Behind a motor's rear shield sits a 50 W brake that sheds dust. It needs a sealed housing, which also carries the encoder and keeps heat and dust from it. Fan air flows round it. Datum: shield's rear face, z rearward, y up.

- Shield: recess 200 mm across, 3 mm deep; M6 threads at (±46, ±106).
- Brake: 165 mm across to z = 63.3; screw heads on a 145 mm circle to z = 71.3. A 25 mm shaft passes through.
- At z = 79: encoder, two M3 on a 66 mm circle at y = 0; board, M3 at x = ±28, y = 36 and 58; cover, M5 on a 176 mm circle at 70, 110, 220 and 320°.
- Encoder socket M25 x 1.5, upward at z = 44, seat at y = 126.8; its lead comes from the encoder's side.
- Cowl above: y = 128.5.
- IP65; 2,000 a year.

A bell with a closed end separates brake and encoder. Die-cast A380 leads the brake's heat into the air stream and gives thin walls, bosses and a cable duct in one shot. Flange, spigot and end are machined afterwards.

The wall is 3 mm with 1.2° of draft. The 5 mm end wall starts at z = 74, which leaves 2.7 mm over the brake's screw heads. Its opening is 26 mm, only 0.5 mm round the shaft, so little dust gets through.

The 199.9 mm spigot is 2.5 mm long and doesn't touch the recess floor. An O-ring groove on a 212 mm circle seals the 6 mm flange; the screws sit in ears outside it.

The encoder's lead needs a way to the socket that doesn't cross the brake. A duct on top, 44 mm wide, opens only at the rear and at the socket, and has about 3 mm of metal toward the brake. It ends at y = 128, just under the cowl, and its top is milled for the socket.

The model, in CadQuery:

```python
"""Brake housing."""

import math
import cadquery as cq

LEAD_IN = 0.5  # chamfer at the spigot's nose
PITCH = {2.5: 0.45, 3: 0.5, 4: 0.7, 5: 0.8, 6: 1.0, 8: 1.25, 12: 1.75, 16: 2.0}
CLEARANCE = {3: 3.4, 4: 4.5, 5: 5.5, 6: 6.6, 8: 9.0, 12: 13.5}
CAST_FILLET = 3
SLIP = 0.1  # play of the spigot in the shield's recess, off the spigot's diameter
HOUSING_AT, HOUSING_L = 52, 588
HOUSING_END_AT = HOUSING_AT + HOUSING_L
GROOVE_W = 4
GROOVE_DEPTH = 2.3
RIB_X = 46
REAR_T = 16
REAR_AT = HOUSING_END_AT + REAR_T
PILOT_D = 200
PILOT_L = 2.5
BELL_BORE, BELL_L, BELL_WALL, BELL_END_T, BELL_ROUND, BELL_DRAFT, BELL_OPENING = 194, 79, 3, 5, 4, 1.2, 26
BELL_FLANGE_D, BELL_FLANGE_T, BELL_SCREW_Y, BELL_EAR_D, BELL_ORING_D = 224, 6, 106, 16, 212
DUCT_W, DUCT_TOP, DUCT_ROUND, DUCT_DRAFT, DUCT_WAY_W, DUCT_WAY_Y = 44, 128, 8, 0.7, 32, (98.5, 121.5)  # takes the encoder's lead to its socket, clear of the brake
ENCODER_SOCKET_AT = 700
ENCODER_SOCKET_Y = 126.8
ENCODER_SOCKET_D = 25
ENCODER_SOCKET_SEAT_D = 32
ENCODER_PCD = 66
BOARD_Y = 47
BOARD_HOLES = (56, 22)
HOOD_PCD = 176
HOOD_SCREWS = (70, 110, 220, 320)
HOOD_THREAD = 10.5
HOOD_BOSS_D = 9
HOOD_BOSS_L = 15.5


def polar(r, angle):
    return r * math.cos(math.radians(angle)), r * math.sin(math.radians(angle))


def circle_of(pcd, count, first=0):
    return [polar(pcd / 2, first + 360 * k / count) for k in range(count)]


def corners(width, length):
    return [(-width / 2, -length / 2), (width / 2, -length / 2), (width / 2, length / 2), (-width / 2, length / 2)]


def lean(height, angle):
    return height * math.tan(math.radians(angle))


def outline(points):
    """A closed outline through (u, v) points; a third number rounds that corner."""
    sketch = cq.Sketch().polygon([p[:2] for p in points + points[:1]])
    for u, v, radius in (p for p in points if len(p) == 3):
        sketch = sketch.vertices(cq.selectors.NearestToPointSelector((u, v, 0))).fillet(radius).reset()
    return sketch


def turned(points):
    """A round piece from its (r, z) section."""
    return cq.Workplane("XZ").placeSketch(outline(points)).revolve(360, (0, 0, 0), (0, 1, 0))


def rounded(width, length, radius):
    return cq.Sketch().rect(width, length).vertices().fillet(radius).reset()


def tapped(d, depth):
    """The room of a blind tapped hole along -Z: the thread, and the drill three pitches deeper."""
    thread = cq.Workplane("XY").circle(d / 2).extrude(-depth)
    drill = cq.Workplane("XY").circle((d - PITCH[d]) / 2).extrude(-(depth + 3 * PITCH[d]))
    return thread.union(drill)


def bell_screws():
    return corners(2 * RIB_X, 2 * BELL_SCREW_Y)


def board_holes():
    return [(x, BOARD_Y + y) for x, y in corners(*BOARD_HOLES)]


def hood_screws():
    return [polar(HOOD_PCD / 2, angle) for angle in HOOD_SCREWS]


def hood_boss():
    """A boss on +X that widens upwards, with its web to the wall."""
    foot, wide = BELL_L - HOOD_BOSS_L, lean(HOOD_BOSS_L, 2)
    post = cq.Solid.makeCone(HOOD_BOSS_D / 2, HOOD_BOSS_D / 2 + wide, HOOD_BOSS_L, pnt=cq.Vector(HOOD_PCD / 2, 0, foot))
    web = (
        cq.Workplane("YZ", origin=(HOOD_PCD / 2, 0, foot))
        .polyline([(-BELL_WALL / 2, 0), (BELL_WALL / 2, 0), (BELL_WALL / 2 + wide, HOOD_BOSS_L), (-BELL_WALL / 2 - wide, HOOD_BOSS_L)])
        .close()
        .extrude(BELL_BORE / 2 + BELL_WALL - HOOD_PCD / 2)
    )
    return web.union(cq.Workplane(obj=post))


def bell_casting():
    """The brake housing as it leaves the die."""
    inner, outer, ceiling, groove = BELL_BORE / 2, BELL_BORE / 2 + BELL_WALL, BELL_L - BELL_END_T, BELL_ORING_D / 2
    spigot, nose, opening, shoulder = (PILOT_D - SLIP) / 2, -PILOT_L, BELL_OPENING / 2, outer - lean(BELL_L - BELL_FLANGE_T, BELL_DRAFT)

    flange = (
        cq.Sketch()
        .circle(BELL_FLANGE_D / 2)
        .push([cq.Location(cq.Vector(x, y, 0), cq.Vector(0, 0, 1), math.degrees(math.atan2(y, x))) for x, y in bell_screws()])
        .circle(BELL_EAR_D / 2)
        .reset()
        .clean()
        .vertices()
        .filter(lambda v: abs(math.hypot(v.X, v.Y) - BELL_FLANGE_D / 2) < 0.01 and abs(v.Y) > 1)
        .fillet(CAST_FILLET)
        .reset()
    )
    body = cq.Workplane("XY").placeSketch(flange).extrude(BELL_FLANGE_T, taper=3)
    body = body.union(turned([(0, nose), (spigot - LEAD_IN, nose), (spigot, nose + LEAD_IN), (spigot, 0), (outer + 3, 0), (outer + 3, BELL_FLANGE_T),
                              (outer, BELL_FLANGE_T, 2), (shoulder, BELL_L, BELL_ROUND), (0, BELL_L)]))
    duct = (
        cq.Workplane("XY", origin=(0, DUCT_TOP / 2, 0))
        .placeSketch(rounded(DUCT_W, DUCT_TOP, DUCT_ROUND))
        .extrude(BELL_L, taper=DUCT_DRAFT)
    )
    body = body.union(duct)

    room = turned([(0, nose), (inner + lean(-nose, BELL_DRAFT), nose), (inner - lean(ceiling, BELL_DRAFT), ceiling, 2), (opening, ceiling), (opening, BELL_L), (0, BELL_L)])
    for angle in HOOD_SCREWS:  # bosses for the encoder cover's screws, tied to the wall
        room = room.cut(hood_boss().rotate((0, 0, 0), (0, 0, 1), angle))

    way_l, way_h = DUCT_WAY_Y[1] - DUCT_WAY_Y[0], BELL_L - BELL_FLANGE_T
    narrow = 2 * lean(way_h, BELL_DRAFT)
    way = (
        cq.Workplane("XY", origin=(0, sum(DUCT_WAY_Y) / 2, BELL_FLANGE_T))
        .placeSketch(
            rounded(DUCT_WAY_W - narrow, way_l - narrow, 3),
            rounded(DUCT_WAY_W, way_l, 3 + narrow / 2).moved(cq.Location(cq.Vector(0, 0, way_h))),
        )
        .loft()
    )
    oring = turned([(groove - GROOVE_W / 2 - 0.2, 0), (groove + GROOVE_W / 2 + 0.2, 0), (groove + GROOVE_W / 2, GROOVE_DEPTH), (groove - GROOVE_W / 2, GROOVE_DEPTH)])
    screws = (
        cq.Workplane("XY")
        .pushPoints(bell_screws())
        .circle(CLEARANCE[6] / 2 + lean(BELL_FLANGE_T, 3.5))
        .extrude(BELL_FLANGE_T, taper=3.5)
    )
    return body.cut(room).cut(way).cut(oring).cut(screws)


bell = bell_casting()

thread = tapped(5, HOOD_THREAD)
for x, y in hood_screws():
    bell = bell.cut(thread.translate((x, y, BELL_L)))

holes = (
    cq.Workplane("XY", origin=(0, 0, BELL_L))
    .pushPoints(circle_of(ENCODER_PCD, 2) + board_holes())
    .circle(3 / 2)
    .extrude(-BELL_END_T)
)
bell = bell.cut(holes)

socket = cq.Workplane("ZX", origin=(0, ENCODER_SOCKET_Y, ENCODER_SOCKET_AT - REAR_AT))
bell = bell.cut(socket.circle(ENCODER_SOCKET_SEAT_D / 2).extrude(2, combine=False))
bell = bell.cut(socket.circle(ENCODER_SOCKET_D / 2).extrude(-(ENCODER_SOCKET_Y - sum(DUCT_WAY_Y) / 2), combine=False))

result = bell
```
